The 0.5 mm² earth core of a heater's cable must be joined to the aluminium body by a part that an M2.5 screw and a 4.8 mm serrated washer clamp onto bare metal. The screw's seat is the floor of a 5.2 mm counterbore; from the screw's axis, the near wall of a slot 3.75 mm wide and 12.7 mm high lies 2.2 mm to one side, and the counterbore breaks into it. The core is welded on in that slot, where the insulated live pack begins 9.5 mm below the seat, and live and neutral cores pass 2.2 mm above and below the slot's mid-height. Joint and core are later sealed in silicone, the path should add well under 0.1 ohm, and 40,000 are needed a year.

Brass 0.3 mm thick is easy to blank, bend and weld, and tin keeps the joint with the aluminium sound. The eye is 5.0 mm across, so it drops into the counterbore, and its 2.7 mm hole clears the screw.

On the slot's side the eye is cut off straight, and a tail bends 90° down into the slot. It runs 0.3 mm off the wall and ends 9 mm below the seat, 0.5 mm short of the pack. At 2.4 x 0.3 mm its section is 0.72 mm², more than the core's.

The tail ends in a foot 6 x 3 mm that reaches from mid-height to one side only. The earth weld can then sit near its far end, away from the live and neutral cores. Its corners are rounded to 0.5 mm.

The part in CadQuery (millimetres):

```python
"""Earth lug."""

import math

import cadquery as cq

CHIP_T = 2.5
PLATE_T = 0.3
PLATE_R = 0.5
WRAP_T = 0.15
WAVE_T = 0.3
WAVE_GAP = 0.05
PLATE_X = CHIP_T / 2 + PLATE_T
PACK_T = 2 * (PLATE_X + WRAP_T)
SLOT_W = PACK_T + WAVE_T + WAVE_GAP
EARTH_X = 4.1
EYE_D = 5
EYE_BORE = 2.7
LUG_T, LUG_W, LUG_L, FOOT_W, FOOT_L = 0.3, 2.4, 9, 3, 6  # its foot takes the core's weld, clear of live and neutral
LUG_X = SLOT_W / 2 - EARTH_X - 1.5 * LUG_T
BEND_X = LUG_X + 1.5 * LUG_T

# From the eye over the edge of the slot, and down into it.
strip = (
    cq.Workplane("XZ")
    .moveTo(0, 0)
    .lineTo(BEND_X, 0)
    .tangentArcPoint((LUG_X + LUG_T / 2, -LUG_T), relative=False)
    .lineTo(LUG_X + LUG_T / 2, -LUG_L)
    .lineTo(LUG_X - LUG_T / 2, -LUG_L)
    .lineTo(LUG_X - LUG_T / 2, -LUG_T)
    .tangentArcPoint((BEND_X, LUG_T), relative=False)
    .lineTo(0, LUG_T)
    .close()
    .extrude(LUG_W / 2, both=True)
)

foot = (
    cq.Workplane("YZ", origin=(LUG_X, 0, -LUG_L))
    .center(FOOT_L / 2, FOOT_W / 2)
    .rect(FOOT_L, FOOT_W)
    .extrude(LUG_T / 2, both=True)
    .edges("|X")
    .fillet(PLATE_R)
)

eye_y = math.sqrt((EYE_D / 2) ** 2 - BEND_X**2)
eye = (
    cq.Workplane("XY")
    .moveTo(BEND_X, -eye_y)
    .threePointArc((EYE_D / 2, 0), (BEND_X, eye_y))
    .close()
    .extrude(LUG_T)
)

bore = cq.Workplane("XY").circle(EYE_BORE / 2).extrude(LUG_T, both=True)

result = strip.union(foot).union(eye).cut(bore)
```
